On a robot's wrist this part shuts the gear chamber and holds the reducer that turns the torch, so it takes up to 43 N m of bending and 25 of twist. From the wrist housing's front face, the reducer's seat must lie 18 mm forward; its body is 88 mm across and passes through, and its 109 mm flange has eight M4 screws on a 98 circle. The housing offers four M4 threads at 45° on a 104 circle, and a round and a diamond pin of 4 mm above and below the axis on that circle; its face is 142 wide and 128 high, and a gear pocket of 38 mm lies 48 to one side of the axis. The tool flange in front has a 4 mm notch at its top, and this part's front face needs one to match, so that a key across both sets the zero of the torch's axis. Production is 200 a year.

The 18 mm between the two faces sets the thickness, and both faces must be flat and parallel or the gears run out of line. I mill it from 6061 plate: bore, holes and outline in one set-up, then the back is faced.

The outline follows the housing's 142 × 128 face. It has to reach that far: the gear pocket ends 48 + 19 = 67 mm from the axis, which leaves 4 mm of land to seal it. The front edge has a 3 mm bevel. At the top the zero notch, 4 wide and 2 deep, opens into it.

The bore is 88 mm and centres the reducer. The reducer's flange covers the screws that hold the plate, so their heads must disappear: 8 mm counterbores, 5 deep, take the 4 mm heads. Eight M4 threads, 12 deep, hold the reducer. The pin holes are reamed to 4.02, right through; the round pin locates, and the diamond pin only clocks, so a small error in the 104 mm between them doesn't jam the plate.

The part in CadQuery (millimetres):

```python
"""Wrist plate. The front band of the wrist ring: it shuts the gear chamber and holds the axis 6 reducer. Its back lies on the housing at z = 0; z points forward, and y up."""

import math
import cadquery as cq

LEAD_IN = 0.5
SLIP = 0.02
NOTCH_W, NOTCH_DEPTH = 4, 2  # each axis has two zero notches, which a 4 mm key lines up in the calibration pose
DRILL_POINT = 0.3  # height of a 118 degree point, in diameters
PITCH = {4: 0.7}
TAP_DRILL = {4: 3.3}
CLEARANCE = {4: 4.5}


def polar(r, degrees, x=0):
    return x + r * math.cos(math.radians(degrees)), r * math.sin(math.radians(degrees))


RING_JOINT = 94
RING_FRONT = 112
RING = [(45, 0, 26), (0, 0, 64), (-45, 0, 26), (0, 0, 64)]  # x, y, radius
TWIST_BODY_D = 88
TWIST_PCD = 98
PLATE_DOWEL = (4, 16, 8)  # a round pin locates the wrist plate, and a diamond pin clocks it, its lands square to the line between them

WRIST_PLATE_T = RING_FRONT - RING_JOINT
WRIST_PLATE_BEVEL = 3

# The band runs round the middle circle and the two ears, with tangent lines between them
ear_x, _, ear_r = RING[0]
ring_r = RING[1][2]
tangent = math.degrees(math.acos((ring_r - ear_r) / ear_x))

plate = (
    cq.Workplane("XY")
    .moveTo(*polar(ear_r, -tangent, ear_x))
    .threePointArc((ear_x + ear_r, 0), polar(ear_r, tangent, ear_x))
    .lineTo(*polar(ring_r, tangent))
    .threePointArc((0, ring_r), polar(ring_r, 180 - tangent))
    .lineTo(*polar(ear_r, 180 - tangent, -ear_x))
    .threePointArc((-ear_x - ear_r, 0), polar(ear_r, 180 + tangent, -ear_x))
    .lineTo(*polar(ring_r, 180 + tangent))
    .threePointArc((0, -ring_r), polar(ring_r, -tangent))
    .close()
    .extrude(WRIST_PLATE_T)
    .faces(">Z")
    .chamfer(WRIST_PLATE_BEVEL)
)

# Reducer bore with its lead-in
plate = plate.faces(">Z").workplane(origin=(0, 0, 0)).hole(TWIST_BODY_D)
plate = plate.faces(">Z").edges(cq.selectors.RadiusNthSelector(1)).chamfer(LEAD_IN)

# Spot-faced screw holes, dowel holes and the zero notch
plate = (
    plate.faces(">Z")
    .workplane(origin=(0, 0, 0))
    .polarArray(104 / 2, 45, 360, 4)
    .cboreHole(CLEARANCE[4], 8, 5)
)
plate = (
    plate.faces(">Z")
    .workplane(origin=(0, 0, 0))
    .pushPoints([(0, 52), (0, -52)])
    .hole(PLATE_DOWEL[0] + SLIP)
)
plate = (
    plate.faces(">Z")
    .workplane(origin=(0, 0, 0))
    .center(0, ring_r - 2)
    .slot2D(8 + NOTCH_W, NOTCH_W, 90)
    .cutBlind(-NOTCH_DEPTH)
)

# Blind M4 taps for the reducer
tap_depth = 12
drilled = tap_depth + 2.5 * PITCH[4]
tap = (
    cq.Workplane("XZ")
    .polyline(
        [
            (0, 0),
            (4 / 2, 0),
            (4 / 2, -tap_depth),
            (TAP_DRILL[4] / 2, -tap_depth),
            (TAP_DRILL[4] / 2, -drilled),
            (0, -drilled - DRILL_POINT * TAP_DRILL[4]),
        ]
    )
    .close()
    .revolve(360, (0, 0, 0), (0, 1, 0))
    .val()
)
taps = (
    cq.Workplane("XY", origin=(0, 0, WRIST_PLATE_T))
    .polarArray(TWIST_PCD / 2, 22.5, 360, 8)
    .eachpoint(lambda place: tap.moved(place))
)

result = plate.cut(taps)
```
